- Job: anchors the braid of a thin shielded cord in a plug's metal housing.
- Datum: x forward from the plug's stop face; everything is centred on the cord's axis.
- Cord: the 1.9 mm core runs through the part and must not be squeezed. The jacket ends at x = -14.
- The braid, 0.2 thick, lies over the part. A ring with a 3.1 bore is crimped on it from x = -12 to -7.2, and a soft gasket follows to -4.2.
- Housing: a round 4.1 seat up to x = -4.2, then a hexagonal pocket, 5.0 across flats and 0.95 long. Both are split along the axis.
- Loads: 90 N rearward pull from the braid, and twisting of the cord.
- The part is pushed under the braid from the front.
- 0 to 70 °C; 400,000 a year.

The part has to be a stiff sleeve under the crimp and a stop in the housing. I make it in one piece of C260 brass, ductile enough for cold heading: the tail is extruded, the flange upset, then the piece is trimmed, pierced and nickel plated.

A 2.0 bore leaves the core free, and a 2.7 outside fills the crimp ring's 3.1 bore together with the braid. The wall is then 0.35, and 90 N puts 35 MPa into it.

The flange is a hexagon, 4.8 across flats and 0.8 thick. It can't turn in its pocket, and it bears on 6.7 mm² around the 4.1 seat, which makes 13 MPa. The tail reaches x = -12.5, so the whole ring has metal beneath it. A 0.15 chamfer at that end helps it slip under the braid.

The model, in CadQuery:

```python
"""Ferrule. Pushed under the braid, it keeps the crimp off the pairs, and its flange takes the cord's pull to the shells"""

import math

import cadquery as cq

play = 0.15
axis_z = 4.3  # the cord's axis
ferrule_x, ferrule_d, ferrule_bore, flange_af, flange_t = (-12.5, -3.4), 2.7, 2, 4.8, 0.8
flange_x = (ferrule_x[1] - flange_t, ferrule_x[1])


def rod(x, d):
    """A cylinder on the cord's axis."""
    return cq.Workplane("YZ", origin=(x[0], 0, axis_z)).circle(d / 2).extrude(x[1] - x[0])


def flange():
    """The ferrule's hexagon, which keeps the cord from twisting."""
    return (
        cq.Workplane("YZ", origin=(flange_x[0], 0, axis_z))
        .polygon(6, flange_af / math.cos(math.pi / 6))
        .extrude(flange_t)
    )


ferrule = (
    rod(ferrule_x, ferrule_d)
    .faces("<X")
    .edges()
    .chamfer(play)
    .union(flange())
    .cut(rod(ferrule_x, ferrule_bore))
)

result = ferrule
```
